Carries the motor that turns a vacuum cleaner's floor roller by a toothed belt. Datum: roller axis O on the housing's end wall; x toward the motor, z outward.
- Housing: two 5 mm bosses at x 21, y ±15.5, rising 6.4, the one at y −15.5 with a root radius of 0.4; a 16.2 mm wide opening at O.
- Motor: behind the plate at x 38.8, 80 g, 27.7 across; spigot 10 × 1.8; two M2.5 threads 16 apart along x. Its face may reach 80 °C in a jam.
- Belt: 130 mm long, 10 and 40 teeth of 2 mm pitch; the motor's place must be adjustable by 0.4 either way. Peak pull 12 N.
- Roller pulley: its hub, 11.06 across at z 2.3 and 10.8 at z −10, passes through at O; its flange starts at z 2.3.
- Belt cover: screwed to the bosses from outside, with about 0.1 of play round them; it carries the roller pulley's bearing; its rim follows radius 15.7 round O and 12.8 round the motor.
- Fine dust and hair. 50,000 a year.

The plate has to hold a hot motor square to a belt within 2.3 mm of depth. I mould it in PA6 with 30 % glass, which stays stiff at 80 °C, where ABS comes close to softening. A flat 2 mm plate then leaves 0.3 mm under the pulley's flange.

The motor's spigot and both screws pass through slots that are 0.4 mm longer at each end along x. The motor slides to tension the belt and is then screwed tight.

Two 5.2 mm holes slip over the housing's bosses and locate the plate. Both have a 0.5 mm chamfer at the back, because a sharp edge at y −15.5 would ride on its boss's root radius of 0.4 mm and hold the plate about 0.13 mm off the wall. The belt cover clamps it there, so the plate needs no screws of its own. Its outline follows the cover's rim, with an ear at each boss.

Round O a 14.6 mm collar reaches 4 mm back into the housing's opening. Its 11.7 mm bore leaves 0.3 mm round the pulley's hub at the outer face, which limits the pulley's tilt. The plate has 0.1 mm of play on the bosses and the cover, with the pulley's bearing, another 0.1 mm, and the belt draws hub and bore together by both; that still leaves 0.1 mm. A bore of 11.25 mm, with 0.1 mm round the hub, would be up to 0.1 mm short of clearing it, and the hub would rub on the glass-filled plate. I make the gap no wider, since hair can enter there.

The model, in OpenSCAD:

```openscad
// Drive plate.

$fn = 96;

SIDES = [-1, 1];
ORIGIN = [[0, 0]];

DRAFT = 0.6;
WALL = 2.0;
BELT_CENTRES = 38.8;
DRIVE_EARS = [for (side = SIDES) [21, side * 15.5]];
ROLLER_MOTOR_HOLES = 8.0;
BELT_SET = 0.4;
ROLLER_MOTOR_BOSS = 10.0;

// The outline that a band takes round circles [x, y, r].
module around(circles) {
    hull()
        for (c = circles)
            translate([c[0], c[1]])
                circle(r = c[2]);
}

// A hole that is longer along X by the play at each end.
module slot(diameter, at, play) {
    around([for (side = SIDES) [at[0] + side * play, at[1], diameter / 2]]);
}

// Round bosses or cores, of this diameter at z0 and drafted toward z1.
module posts(places, diameter, z0, z1, angle = DRAFT) {
    r0 = diameter / 2;
    r1 = r0 - abs(z1 - z0) * tan(angle);
    for (place = places)
        translate([place[0], place[1], min(z0, z1)])
            cylinder(h = abs(z1 - z0), r1 = z0 < z1 ? r0 : r1, r2 = z0 < z1 ? r1 : r0);
}

module holes(places, diameter, z0, z1) {
    posts(places, diameter, z0, z1, angle = 0);
}

module drive_plan() {
    around([[0, 0, 15.7], [BELT_CENTRES, 0, 12.8]]);
}

module drive_ears() {
    around([for (ear = DRIVE_EARS) [ear[0], ear[1], 4.2]]);
}

module plate() {
    difference() {
        union() {
            linear_extrude(WALL) {
                drive_plan();
                drive_ears();
            }
            posts(ORIGIN, 14.6, 1, -4);
        }
        holes(ORIGIN, 11.7, -5, 3);  // clears the pulley's hub when plate and cover shift on the bosses

        // the motor slides to set the belt
        translate([0, 0, -1])
            linear_extrude(4) {
                slot(ROLLER_MOTOR_BOSS + 0.1, [BELT_CENTRES, 0], BELT_SET);
                for (side = SIDES)
                    slot(2.7, [BELT_CENTRES + side * ROLLER_MOTOR_HOLES, 0], BELT_SET);
            }

        holes(DRIVE_EARS, 5.2, -1, 3);
        posts(DRIVE_EARS, 8.2, -1, 1, angle = 45);  // 0.5 chamfers at the back, which clear a boss's root radius
    }
}

plate();
```
